On a screw-driven carriage, a wheel presses a small lever switch at the end of travel. This part holds the switch on the side of the beam and stops the wheel before the lever bottoms.

Take the midpoint between the switch's two M2 screws as datum; they are 9.5 mm apart, square to the travel. The beam's slot, for M5 nuts, runs along the travel 15.5 mm to one side of the datum. The wheel must stop against an edge 10.5 mm from the datum, on the carriage's side. The wheel is 10.2 mm wide, bevelled to a 6 mm rim, and centred 4.5 mm to the other side, and the edge has to lie within 4.5 mm of the beam's face. The motor can push with 250 N. Each machine has two such carriages, with the switch on the right of one beam and on the left of the other, so 80 are needed each year.

Everything here lies in one plane against the beam, so a flat plate does both jobs: 34 x 23.5 mm, laser cut from 4 mm 5052 aluminium. The front edge is the stop. It is straight to 8 mm beside the datum, where the 2 mm corner begins, and the wheel's rim ends at 7.5 mm, so the whole rim meets it.

The 4 mm thickness gives the M2 screws nearly two diameters of thread and keeps the stop edge within its 4.5 mm. All holes go right through, so the same plate turns over to serve either side of a beam.

The push acts along the slot, where only friction holds. Two 5.5 mm holes therefore take two M5 screws, 11 mm apart. At a modest 2 kN of clamp each and a friction of 0.2, each holds 400 N. The push passes 20 mm beside them, so each sees 125 N along the slot and 250 x 20 / 11 = 455 N across it, about 470 N together. A full push may therefore turn the plate slightly, until the play at the screws is taken up, and that has to be tested. Slackening them lets the stop and switch slide together, so their relation never changes. The small holes are drilled and tapped after cutting.

The model, in FreeCAD:

```python
"""Switch plate."""

import FreeCAD as App
import Part
from FreeCAD import Vector

CELL = 20
M5_CLEAR = 5.5
SWITCH_PITCH = 9.5
SWITCH_H = 25.5
SWITCH_PLATE_X, SWITCH_PLATE_Y, SWITCH_PLATE_T, SWITCH_PLATE_R = (-24, 10), (-13, 10.5), 4, 2  # its front edge stops the wheel before the lever bottoms
SWITCH_BOLTS = [(CELL / 2 - SWITCH_H, y) for y in (-7, 4)]

plate = Part.makeBox(
    SWITCH_PLATE_X[1] - SWITCH_PLATE_X[0],
    SWITCH_PLATE_Y[1] - SWITCH_PLATE_Y[0],
    SWITCH_PLATE_T,
    Vector(SWITCH_PLATE_X[0], SWITCH_PLATE_Y[0], 0),
)
corners = [e for e in plate.Edges if abs(e.Vertexes[0].Z - e.Vertexes[-1].Z) > SWITCH_PLATE_T / 2]
plate = plate.makeFillet(SWITCH_PLATE_R, corners)

holes = [Part.makeCylinder(M5_CLEAR / 2, SWITCH_PLATE_T + 2, Vector(x, y, -1)) for x, y in SWITCH_BOLTS]
holes += [Part.makeCylinder(2 / 2, SWITCH_PLATE_T + 2, Vector(x, 0, -1)) for x in (-SWITCH_PITCH / 2, SWITCH_PITCH / 2)]
plate = plate.cut(holes)

result = plate
Part.show(result)
```
